The collar joins a vibrating tool head to its post and lets it be rolled ±45° and clamped. Along its axis, forward from the post's face: it turns in a Ø26 H7 bore behind that face and seats there in a Ø48.6 mouth, under a saddle that presses with 6.25 kN, leaning 30° so as to pull it home, 13.7 behind the face and 11.3 off the axis; a Ø2.5 screw point, 20 behind, reaches to 11.7 off the axis and must stop the roll. The head's flange sits 40.5 forward, on four M4 screws, 16 mm apart across and 26.8 upright, and two 3 mm dowels, one 24 above the other, and squeezes two 1 mm seals of Ø17; a cover with a Ø40.4 lip, sealed by a 38 × 1.5 O-ring, begins 35.7 forward. A cable plug 9.8 × 4.5 mm and cooling air pass through; a knock gives 20 N m. 25 are made a year.

Seat and bearing must be true to each other, so spigot and shoulder are turned on one piece, induction hardened and ground. Stainless 420 allows that.

The spigot is Ø25.97 × 43. Its groove, Ø18.5 at the floor, has a 30° flank square to the saddle. Half of the 6.25 kN, 3.1 kN, pulls the shoulder home. A Ø12 bore passes the plug, whose diagonal is 10.8.

The roll stop is a flat-floored slot, 3 wide and 20 long, 7.2 above the axis. At 45° the screw point's corner comes down to 7.4, so it just clears. That leaves 1.2 mm over the bore, the thinnest wall here.

In front, the collar is Ø48, then a Ø40 nose 5 mm long with the O-ring's groove. A recess 1.6 deep squeezes the 2 mm of seals by a fifth. Inside corners of spigot and groove have 0.5 mm radii against quenching cracks.

The part in build123d (millimetres):

```python
"""Collar. x runs forward along the roll axis, which lies on z = 0; the post's face is at x = 38.5. AXIS_Z and POST_TOP are heights over the machine's slide."""

import math
from build123d import *

AXIS_Z = 73  # height of the roll axis, and of the cutting edge
POST_TOP = 101
EDGE = 0.5  # chamfer on edges and lead-ins
SHOULDER_X = 38.5
BORE_D = 26  # the post's bore, H7, in which the spigot turns
CLAMP_X = 33
CLAMP_RECESS = 2.5
KEEPER_X = 18.5
COLLAR_D, COLLAR_END = 48, 74
SPIGOT_D, SPIGOT_END, SPIGOT_LEAD = BORE_D - 0.03, SHOULDER_X - 43, 1
CABLE_BORE = 12  # passes the harness with its plug, and the cooling air
SEAL_RECESS_D = 17.6
SEAL_RECESS = 1.6
QUENCH_R = 0.5  # inside corners of what is hardened
NOSE_D, NOSE_END = 40, 79
ORING_D = 38
ORING_X = 76.5
ORING_GROOVE = 2
ROLL = 45  # degrees each way
CLAMP_LEAN = 30
CLAMP_DEPTH = 16.4
CONTACT_X = CLAMP_X - CLAMP_DEPTH * math.sin(math.radians(CLAMP_LEAN))
CONTACT_R = POST_TOP - CLAMP_RECESS - AXIS_Z - CLAMP_DEPTH * math.cos(math.radians(CLAMP_LEAN))
GROOVE_D, GROOVE_END = 18.5, 31
FLANK_X, FLANK_END = (CONTACT_X + (CONTACT_R - d / 2) / math.tan(math.radians(CLAMP_LEAN)) for d in (SPIGOT_D, GROOVE_D))
KEEPER_DOG_D = 2.5
STOP_W, STOP_FLOOR = 3, 7.2
STOP_HALF = SPIGOT_D / 2 * math.sin(math.radians(ROLL) + math.asin(KEEPER_DOG_D / SPIGOT_D))
FRAME_M = 4
FRAME_DRILL_DEPTH = 11
FRAME_TAP_DEPTH = 8
FRAME_SCREWS = [(y, z) for y in (-8, 8) for z in (-13.4, 13.4)]
DOWEL_D = 3
DOWEL_HOLE_DEPTH = 8
DOWEL_PRESS = 0.03
DOWELS = [(0, -12), (0, 12)]
CORE = {2.5: 2.05, 3: 2.5, 4: 3.3, 5: 4.2, 6: 5, 8: 6.8, 10: 8.5}


def across(x, z=0):
    """The plane across the barrel at x; its own axes are y and z, and it faces the work."""
    return Plane.YZ.offset(x).shift_origin((x, 0, z))


spigot, collar_r, nose, groove = SPIGOT_D / 2, COLLAR_D / 2, NOSE_D / 2, ORING_GROOVE / 2
with BuildPart() as collar:
    with BuildSketch() as section:
        Polygon((SPIGOT_END, CABLE_BORE / 2 + EDGE), (SPIGOT_END + EDGE, CABLE_BORE / 2), (NOSE_END - SEAL_RECESS, CABLE_BORE / 2),
                (NOSE_END - SEAL_RECESS, SEAL_RECESS_D / 2), (NOSE_END, SEAL_RECESS_D / 2), (NOSE_END, nose - EDGE), (NOSE_END - EDGE, nose), (ORING_X + groove, nose), (ORING_X + groove, ORING_D / 2), (ORING_X - groove, ORING_D / 2),
                (ORING_X - groove, nose), (COLLAR_END, nose), (COLLAR_END, collar_r - EDGE), (COLLAR_END - EDGE, collar_r),
                (SHOULDER_X + EDGE, collar_r), (SHOULDER_X, collar_r - EDGE), (SHOULDER_X, spigot), (GROOVE_END + EDGE, spigot), (GROOVE_END, spigot - EDGE),
                (GROOVE_END, GROOVE_D / 2), (FLANK_END, GROOVE_D / 2), (FLANK_X, spigot), (SPIGOT_END + SPIGOT_LEAD, spigot), (SPIGOT_END, spigot - SPIGOT_LEAD), align=None)
        fillet(section.vertices().filter_by(lambda v: v.Y == GROOVE_D / 2 or (v.X, v.Y) == (SHOULDER_X, spigot)), QUENCH_R)
    revolve(axis=Axis.X)
    with BuildPart(mode=Mode.SUBTRACT) as slot:  # the retaining screw's slot; its ends stop the roll
        with BuildSketch(Plane.XY.offset(STOP_FLOOR)):
            with Locations((KEEPER_X, 0)):
                SlotOverall(2 * STOP_HALF, STOP_W, rotation=90)
        extrude(amount=spigot)
        fillet(slot.edges().group_by(Axis.Z)[0], QUENCH_R)
    with Locations(across(NOSE_END)):
        with Locations(*FRAME_SCREWS):
            CounterBoreHole(CORE[FRAME_M] / 2, FRAME_M / 2, FRAME_TAP_DEPTH, FRAME_DRILL_DEPTH)
        with Locations(*DOWELS):
            Hole((DOWEL_D - DOWEL_PRESS) / 2, DOWEL_HOLE_DEPTH)

result = collar.part
```
